A robot's steel pedestal needs a foot that ties it to a concrete floor. The pedestal is a tube of 570 mm outside diameter with an 8 mm wall, and stands on this part. Four openings in the tube, each 44° wide and centred at −6°, 84°, 174° and 264°, start 12 mm above the foot and give access to M20 anchors inside. The robot tilts the foot with up to 15 kNm, and no anchor may be pulled with more than 20 kN. Cables hang inside the tube, so the middle stays open to at least Ø350. Outside the tube, a plastic cable cover is held by two M6 screws, 294 mm out from the centre along the −6° direction and 100 mm to either side of it. We build 150 a year.

The foot has to spread 15 kNm over anchors that can be reached through four openings. Two anchors behind each opening, 14° to either side of its middle, make eight. On Ø480 the worst one pulls 15 / (4 × 0.24) = 15.6 kN.

The ring is flame-cut from 40 mm S235 plate, which welds readily to the tube, and is then drilled. The anchors stand 41 mm inside the middle of the tube's wall, so each bends the plate with 640 Nm. Over a strip 82 mm wide that is 29 MPa.

The bore is Ø380 and the outside Ø690, which leaves 60 mm of ledge round the tube for the cover's two M6 threads. A 14 mm chamfer breaks the upper outer edge. The Ø22 holes give M20 anchors 2 mm of play. Four Ø7 pilot holes on the same circle let the fitters dowel the ring once it is aligned.

The part in build123d (millimetres):

```python
"""Floor ring."""

import math
from collections import namedtuple
from build123d import *

Thread = namedtuple("Thread", "pitch clear sink head key")
M = {4: Thread(0.7, 4.5, 8, 7, 3), 5: Thread(0.8, 5.5, 10, 8.5, 4), 6: Thread(1, 6.6, 11, 10, 5), 8: Thread(1.25, 9, 14, 13, 6),
     10: Thread(1.5, 11, 18, 16, 8), 12: Thread(1.75, 13.5, 20, 18, 10), 16: Thread(2, 17.5, 33, 24, 14)}
Bolts = namedtuple("Bolts", "size pcd angles")


def spaced(count, first=0):
    return tuple(first + 360 * k / count for k in range(count))


PED_TURN = -6
PED_HOLE = 380
RING_D, RING_T, RING_CHAMFER = 690, 40, 14
HATCHES = spaced(4, PED_TURN)
ANCHOR_D, ANCHOR_PCD, ANCHORS = 22, 480, [a + side for a in HATCHES for side in (-14, 14)]  # two M20 anchors behind each hatch
FLOOR_DOWELS = Bolts(7, ANCHOR_PCD, HATCHES)  # pilot holes for dowelling on site
TONGUE_SCREWS = [(294, 100), (294, -100)]


def spin(angle):
    return Rot(0, 0, angle)


def polar(r, angle):
    return r * math.cos(math.radians(angle)), r * math.sin(math.radians(angle))


def circle_of(bolts, frame=Pos(), z=0):
    """The places of a circle of bolts, at height z of a frame."""
    return [frame * Pos(*polar(bolts.pcd / 2, a), z) for a in bolts.angles]


def broken(profile):
    """A profile of (r, z) or (r, z, chamfer), with its chamfers worked out."""
    points = []
    for before, here, after in zip([profile[-1], *profile], profile, [*profile[1:], profile[0]]):
        if len(here) == 2:
            points.append(here)
        else:
            points += [tuple(here[k] + here[2] * (other[k] - here[k]) / math.dist(here[:2], other[:2]) for k in (0, 1)) for other in (before, after)]
    return points


def turned(profile, frame=Pos()):
    """A profile revolved about the z of a frame."""
    with BuildPart() as part:
        with BuildSketch(Plane.XZ):
            Polygon(*broken(profile), align=None)
        revolve(axis=Axis.Z)
    return frame * part.part


def rod(d, z0, z1, frame=Pos(), bore=0):
    return turned([(bore / 2, z0), (d / 2, z0), (d / 2, z1), (bore / 2, z1)], frame)


def cut(*tools):
    add(list(tools), mode=Mode.SUBTRACT)


def holes(places, d, depth, above=0, lead=0):
    """Plain holes from each place down its z, with a lead-in chamfer."""
    tool = turned([(0, above), (d / 2 + lead, above), *([(d / 2 + lead, 0)] if above and lead else []), *([(d / 2, -lead)] if lead else []), (d / 2, -depth), (0, -depth)])
    cut(*(place * tool for place in places))


def tapped(places, size, depth, through=False):
    """Threads at their major diameter; a blind one ends in its tap drill's hole."""
    core, end = (size - M[size].pitch) / 2, depth + math.ceil(2 * M[size].pitch)
    tool = rod(size, -depth, 0) if through else turned([(0, 0), (size / 2, 0), (size / 2, -depth), (core, -depth), (core, -end), (0, -end)])
    cut(*(place * tool for place in places))


with BuildPart() as part:
    add(turned([(PED_HOLE / 2, 0), (RING_D / 2, 0), (RING_D / 2, RING_T, RING_CHAMFER), (PED_HOLE / 2, RING_T)]))
    holes([Pos(*polar(ANCHOR_PCD / 2, a), RING_T) for a in ANCHORS], ANCHOR_D, RING_T)
    holes(circle_of(FLOOR_DOWELS, z=RING_T), FLOOR_DOWELS.size, RING_T)
    tapped([spin(PED_TURN) * Pos(x, y, RING_T) for x, y in TONGUE_SCREWS], 6, 13)

result = part.part
```
